The hull is the skin over the middle of a patrol robot. Datum: floor midway between the wheels, nose toward -y.

Its outside joins two neighbours' outlines, as half width/height: 126/528, 228/486, 260/385, 252/310 at y 0, and 102/528, 220/480, 248/390, 239/310 at y 325. The nose's edge runs through y/z -52/310, 0/385, -88/486, -88/528. The tail starts at y 327. Both have tongues 4 mm inside the outline, carrying 3 mm foam that wants squeezing by a third.

It lies on a deck at z 526 with M5 threads at x ±93, y -48/-10/70/150. The tail's M4 screws pass at x ±60, y 301. Two N-type antennas (16 mm thread) stand at x ±165, y 215. A turret frame, x ±80, y 10 to 150, rises through it, and the hull must slide off rearward past that.

Loads: a leaning hand, sun, rain. 100 a year.

All the faces are flat and run the full length, so one sheet with six bends makes the whole hull, without seams or tooling. I use 5052-H32, which folds well and stands weather, with an inside radius of 3 mm.

The thickness follows from the neighbours. Tongues 4 mm inside the outline and 2 mm of sheet leave 2 mm for the 3 mm foam.

The deck has a slot 168 mm wide, open to the front and ending at y 165. It passes the turret frame with 4 mm on each side, so the hull draws off to the rear with the turret frame standing. The tail and the turret's covers, which hide the M5 screws, come off first.

The front edge follows the nose with a gap of 0.8 mm, measured lengthwise, and the rear edge stops 2 mm short of the tail. Holes of 6.6 mm for the M5 screws and 5.5 mm for the M4 ones take up the spread of the folds. The antennas have 16.2 mm holes. Straight cut edges are broken by 0.3 mm, as hands meet them.

The part in CadQuery (millimetres):

```python
"""Hull."""

import cadquery as cq

WALL, HULL_T = 3, 2
DECK_Z = 528
SKIRT_Z = 310
TAIL_Y = 325
HIP = (260, 0, 385)  # where the nose's edge, flank and skirt meet
HULL = [
    [(137, -150, DECK_Z), (104, 300, DECK_Z), (228, 0, 486)],  # deck slope
    [(228, 0, 486), (219, 320, 482), HIP],  # flank
    [HIP, (250, 325, 410), (254, -52, SKIRT_Z)],  # skirt
]
HULL_SEAM = [(-52, SKIRT_Z), HIP[1:], (-88, 486), (-88, 560)]  # y, z of the hull's front edge
SEAM_GAP = 0.8
DECK_OPENING = (84, 165)  # under the turret: half width, rear end
ANTENNA_FOOT = (165, 215)
TAIL_LUG = (60, 301)
TURRET_FOOT = (93, -48)
HULL_SCREW_X, HULL_SCREW_Y = 93, (-10, 70, 150)
EDGE_BREAK = 0.3  # on the cut edges of sheet that a hand meets and that is too large for the tumbler
SIDES = (1, -1)


def slab(x, y, z):
    """A block between two values on each axis; x is a half width."""
    return cq.Workplane(origin=(-x, y[0], z[0])).box(2 * x, y[1] - y[0], z[1] - z[0], centered=False)


def facet(corners, inside=(0, 0, 400)):
    """The plane through three corners, looking away from a point inside."""
    a, b, c = (cq.Vector(*corner) for corner in corners)
    normal = (b - a).cross(c - a).normalized()
    return cq.Plane(a, normal=normal if normal.dot(a - cq.Vector(*inside)) > 0 else normal * -1)


def deck_holes(places, d):
    points = [(side * x, y) for x, y in places for side in SIDES]
    return cq.Workplane(origin=(0, 0, DECK_Z)).pushPoints(points).circle(d / 2).extrude(2 * HULL_T, both=True)


# Deck, flanks and skirts, folded from one sheet
form = slab(300, (-120, 500), (200, DECK_Z))
for corners in HULL:
    for side in SIDES:
        plane = facet([(side * x, y, z) for x, y, z in corners])
        form = form.cut(cq.Workplane(plane).rect(2000, 2000).extrude(1000))
form = form.edges().filter(lambda e: e.Length() > 600 and e.Center().z > SKIRT_Z).fillet(WALL + HULL_T)

seam = [(y + SEAM_GAP, z) for y, z in HULL_SEAM]
ahead_of_hull = (
    cq.Workplane("YZ")
    .polyline([(-450, 200), (seam[0][0], 200), *seam, (-450, 560)])
    .close()
    .extrude(300, both=True)
)
opening = slab(DECK_OPENING[0], (-150, DECK_OPENING[1]), (500, 560))
skin = (
    cq.Compound.makeCompound(form.faces().vals())
    .intersect(slab(300, (-110, TAIL_Y), (SKIRT_Z, 600)).val())
    .cut(ahead_of_hull.val(), opening.val())
    .Faces()
)
skin_edges = [edge for face in skin for edge in face.Edges()]

sheet = []
breaks = []
for face in skin:
    if face.geomType() != "PLANE":
        bend = face.thicken(-HULL_T)
        sheet.append(cq.Solid.makeSolid(bend.Shells()[0]))
        continue
    normal = face.normalAt()
    inward = normal * -HULL_T
    sheet.append(cq.Solid.extrudeLinear(face, inward))
    for edge in face.Edges():
        if edge.geomType() != "LINE" or sum(edge.isSame(other) for other in skin_edges) > 1:
            continue
        middle = edge.positionAt(0.5)
        for point in (middle, middle + inward):  # the break ends short of each bend and corner
            breaks.append(
                cq.Workplane(cq.Plane(point, xDir=normal, normal=edge.tangentAt(0.5)))
                .polygon(4, 2 * EDGE_BREAK)
                .extrude(edge.Length() / 2 - 2 * EDGE_BREAK, both=True)
                .val()
            )

hull = cq.Workplane(obj=sheet[0].fuse(*sheet[1:], tol=1e-4).clean())
hull = hull.cut(deck_holes([(HULL_SCREW_X, y) for y in HULL_SCREW_Y] + [TURRET_FOOT], 6.6))
hull = hull.cut(deck_holes([TAIL_LUG], 5.5))

slope = facet(HULL[0])
x, y = ANTENNA_FOOT
o, n = slope.origin, slope.zDir
z = o.z - (n.x * (x - o.x) + n.y * (y - o.y)) / n.z
antenna_hole = (
    cq.Workplane(cq.Plane((x, y, z), normal=n)).circle(16.2 / 2).extrude(HULL_T + 1, both=True)  # N-type bulkhead
)
hull = hull.cut(antenna_hole).cut(antenna_hole.mirror("YZ"))

result = hull.cut(cq.Workplane(obj=cq.Compound.makeCompound(breaks)))
```
